- Carries the glass cross-hair of a telescope, and lets it be set during alignment.
- Datum: the floor of its pocket in the eyepiece holder, on the sight line.
- Pocket: 15 mm across, 4.6 mm deep, open toward the eye.
- Four M2 set screws, 90° apart, press in from the side 2.6 mm above the floor.
- Cross-hair glass: 9.95 mm across, 1.5 mm thick, its etched front face 1.5 mm above the floor. Light must pass over 8 mm.
- The cell is turned from the eye side until the hair is upright, then shifted by up to 0.7 mm each way and held.
- A later creep of 2 µm would spoil the aim by 2 seconds of arc.
- -20 to 50 °C; no glare. 3,000 a year.

The cell has to turn and shift before it is held, so it is a plain round cup, 13.5 mm across, with 0.75 mm of room all round in its pocket. It is 4.4 mm high and stays 0.2 mm below the pocket's mouth.

The glass sits in a 10 mm bore on a ledge 1.5 mm above the floor, and light passes through an 8 mm hole. It is glued in, as nothing else keeps it from shifting or from falling out toward the eye. The wall round it is 1.75 mm thick. The screws press at 2.6 mm height, level with the glass and 1.1 mm above the ledge. The glass has 0.05 mm of play and must not be counted on to back the wall, so the screws are tightened evenly and only to 0.02 N m, about 50 N each. Even if the glue passed the whole pinch of one pair to the glass, its tension would be 2 x 50 / (π x 9.95 x 1.5) = 2 MPa, which glass bears.

A slot 1.5 mm wide and 1 mm deep crosses the eye-side rim for the tool that turns the cell. Its floor lies 0.4 mm above the glass, so the tool cannot touch it.

Turning gives bore, ledge and outside in one piece of 6061, and black anodising stops glare.

The part in CadQuery (millimetres):

```python
"""Reticle cell. Turned by its slot until the hair is plumb; four set screws then hold it, and shift the line of sight by up to 11 minutes each way.
z runs along the sight line toward the eye; the floor of the pocket lies at z = 62."""

import cadquery as cq

RETICLE_X = 63.5

RING_SLOT = (1.5, 1)
RETICLE_D = 10
RETICLE_CELL_X = (RETICLE_X - 1.5, RETICLE_X + 2.9)
RETICLE_CELL_R = 6.75

width, depth = RING_SLOT

result = (
    cq.Workplane("XY", origin=(0, 0, RETICLE_CELL_X[0]))
    .circle(RETICLE_CELL_R)
    .extrude(RETICLE_CELL_X[1] - RETICLE_CELL_X[0])
    .edges("%CIRCLE")
    .chamfer(0.2)
    .faces(">Z")
    .workplane()
    .cboreHole(2 * 4, RETICLE_D, RETICLE_CELL_X[1] - RETICLE_X)
    .faces(">Z")
    .workplane(origin=(0, 0, RETICLE_CELL_X[1]))
    .rect(60, width)
    .cutBlind(-depth)
)
```
